- Holds the left ends of a conveyor's rear roller and the brush below it, and slides to tension the mesh.
- Datum: roller axis; y rearwards, z up, x inwards from the side wall it lies against.
- Roller bearing: two M8 bolts at y = ±38, z = 0. Brush bearing: two M6 bolts at y = ±31.75, z = -100.
- A feed roller's arm pivots on an M8 shoulder screw at y = 85, z = 110. An M8 stop screw for it sits at y = 120, z = 79.
- Two M8 clamp bolts come through slots in the wall at y = -140 and -80, z = -48.
- An M10 pull screw runs along y at x = 37, z = 12, with 500 N. It comes from behind and screws into an M10 weld nut on this piece.
- A frame tube's front face is at y = 95, from z = -20 to 43.5.
- Travel: 10 forward, 20 back.
- 150 a year.

Both bearings, the pivot and the clamp have to move together, so they share one plate. It is 9.53 mm S235, laser cut, thick enough to tap M6 and M8 directly. The bolts then need no nuts in the narrow gap at the wall.

An arm reaches forward to the clamp bolts, and a leg drops to the brush. At the rear a flange 50 mm high folds inwards to take the pull screw, which passes through an 11 mm clear hole into the nut welded on the flange's front face. With 500 N acting 32 mm from the plate's middle, the flange root sees 16 N m, about 21 MPa. Its rear face is at y = 74, so at full travel it stops 1 mm short of the frame tube.

The stop screw lies behind that tube's face, so the ear that holds it and the pivot passes over the top, at z = 65. The fold has a 15 mm inside radius to suit the thick plate. The piece is powder coated.

CAD program (FreeCAD, mm):

```python
"""Left take-up."""

import FreeCAD as App
import Part
from FreeCAD import Vector
import math

SKIN = 1.52
SLAB_T = 9.53
TUBE = 63.5
SLAB_R = 15
CLEAR = {3: 3.4, 4: 4.5, 5: 5.5, 6: 6.6, 8: 9, 10: 11}  # clearance holes
DECK = 815
INNER = 1025
HIGH_Z = DECK - SKIN - TUBE / 2
ROLLER_D = 114.3
ROLLER_Z = 770
REAR_ROLLER_Y = 2140
JOURNAL = 25
MESH_T = 3
LOWER_RUN_Z = ROLLER_Z - (ROLLER_D / 2 + MESH_T)  # the outside of the run
BRUSH_D = 80
BRUSH_Z = LOWER_RUN_Z - BRUSH_D / 2
FLANGE_UNITS = {JOURNAL: (76, 8, 71, 30.5), 15.875: (63.5, 6, 56, 25.5)}
TAKE_UP_BOLT_Y = (2000, 2060)
TAKE_UP_BOLT_Z = 722
TAKE_UP_ROD_X = 988
TAKE_UP_END = 2214
PIVOT = (2225, 880)
FEED_LIFT = 18
TAIL_H = 12
LIFT_STOP_AT = (43, -TAIL_H - 6.5)
SHAFT_D = 15.875
X, Y, Z = Vector(1, 0, 0), Vector(0, 1, 0), Vector(0, 0, 1)


def holes(centres, d):
    """Holes through the plate, at (y, z)."""
    return [Part.makeCylinder(d / 2, SLAB_T, Vector(0, v, w), X) for v, w in centres]


def lifted(at):
    """Where a place on a swing arm comes to when the feed roller is up, from the rear roller's axis."""
    swung = App.Rotation(Z, -FEED_LIFT).multVec(Vector(at[0], at[1], 0))
    return PIVOT[0] + swung.x - REAR_ROLLER_Y, PIVOT[1] + swung.y - ROLLER_Z


end, rod_z, bolt_z = TAKE_UP_END - REAR_ROLLER_Y, HIGH_Z - ROLLER_Z, TAKE_UP_BOLT_Z - ROLLER_Z
brush, front, edge = BRUSH_Z - ROLLER_Z, TAKE_UP_BOLT_Y[0] - REAR_ROLLER_Y - 18, end - SLAB_R - SLAB_T
y, z = PIVOT[0] - REAR_ROLLER_Y, PIVOT[1] - ROLLER_Z
ear = [(edge, z - 60), (edge + 15, z - 45), (y + 51, z - 45), (y + 51, z + 15), (y - 30, z + 15)]

# Plate
outline = [(front, bolt_z - 18), (-46, bolt_z - 18), (-46, brush - 44), (edge, brush - 44), *ear, (-46, 24), (front, bolt_z + 18)]
points = [Vector(0, v, w) for v, w in outline]
plate = Part.Face(Part.makePolygon(points + points[:1])).extrude(X * SLAB_T)

# Bent end, which the take-up rod goes through
low = rod_z - 25
rod_x = INNER - TAKE_UP_ROD_X
reach = rod_x + 15
outer_r = SLAB_R + SLAB_T
c = math.sqrt(0.5)
a1 = Vector(0, edge - 5, low)
a2 = Vector(0, edge, low)
a_mid = Vector(outer_r * (1 - c), edge + outer_r * c, low)
a3 = Vector(outer_r, end, low)
a4 = Vector(reach, end, low)
b4 = Vector(reach, end - SLAB_T, low)
b3 = Vector(outer_r, end - SLAB_T, low)
b_mid = Vector(outer_r - SLAB_R * c, edge + SLAB_R * c, low)
b2 = Vector(SLAB_T, edge, low)
b1 = Vector(SLAB_T, edge - 5, low)
profile = Part.Wire([
    Part.LineSegment(a1, a2).toShape(),
    Part.Arc(a2, a_mid, a3).toShape(),
    Part.LineSegment(a3, a4).toShape(),
    Part.LineSegment(a4, b4).toShape(),
    Part.LineSegment(b4, b3).toShape(),
    Part.Arc(b3, b_mid, b2).toShape(),
    Part.LineSegment(b2, b1).toShape(),
    Part.LineSegment(b1, a1).toShape(),
])
bent = Part.Face(profile).extrude(Z * 50)

body = plate.fuse(bent).removeSplitter()

# Holes
tools = [Part.makeCylinder(CLEAR[10] / 2, SLAB_T, Vector(rod_x, end - SLAB_T, rod_z), Y)]
tools += holes([(bolt - REAR_ROLLER_Y, bolt_z) for bolt in TAKE_UP_BOLT_Y] + [(y, z), lifted(LIFT_STOP_AT)], 8)
for bore, level in ((JOURNAL, 0), (SHAFT_D, brush)):
    pitch, bolt = FLANGE_UNITS[bore][:2]
    tools += holes([(-pitch / 2, level), (pitch / 2, level)], bolt)

result = body.cut(tools)
Part.show(result)
```
